A control lid of 2 mm steel sheet is lifted by a recessed pull. Fingers go through a slot in the lid into a cup below and catch under the lid. This part frames the slot on top.

- The slot has round ends and measures 88 × 20 mm overall.
- Two 3.4 mm holes in lid and cup lie on the slot's long axis, 51 mm either side of its middle. M3 screws through them also hold the cup.
- Lifting takes about 40 N.
- Bare hands touch it every day, so no edge or screw head may catch them.
- It should stand no more than 6 mm above the lid.
- 150 a year are needed.

Hands decide this part. A bare sheet edge would scrape fingers as they go in, so the ring puts a rounded mouth round the slot. It is 4 mm thick, and all its upper edges, inside and outside, are rounded to 2 mm.

The ring doesn't cover the edge that fingers lift by. They pull with about 40 N against the lower edge of the lid's slot, which would cut into them if it were left square. So I ask the lid's designer to round that edge to 0.5 mm all round before the lid is painted.

The opening matches the lid's slot at 88 × 20 mm. The outline is a slot of 116 × 44 mm, which leaves 12 mm along the sides and 14 mm at the ends. After rounding, the ends keep a 10 mm flat, enough for the 6.7 mm countersinks. The screw heads lie flush there, centred between opening and rim.

I mill it from 6061-T6. At 150 a year a die would not pay, and the outline, rounding and holes need only simple cutters. Tumbling takes off the burrs.

The model, in build123d:

```python
"""Handle ring."""

from build123d import *

HANDLE = (116, 44)
HANDLE_SLOT = (88, 20)
HANDLE_T = 4
HANDLE_R = 2
HANDLE_SCREWS = 102
CLEAR = {3: 3.4, 4: 4.5, 5: 5.5, 6: 6.6, 8: 9, 10: 11}
SINK = 2.24  # countersink for ISO 10642, times the thread
SIDES = (1, -1)
HANDLE_HOLES = [(side * HANDLE_SCREWS / 2, 0) for side in SIDES]

with BuildPart() as ring:
    with BuildSketch():
        SlotOverall(*HANDLE)
        SlotOverall(*HANDLE_SLOT, mode=Mode.SUBTRACT)
    extrude(amount=-HANDLE_T)
    fillet(ring.edges().group_by(Axis.Z)[-1], HANDLE_R)
    with Locations(*HANDLE_HOLES):
        CounterSinkHole(CLEAR[3] / 2, 3 * SINK / 2, counter_sink_angle=90)

result = ring.part
```
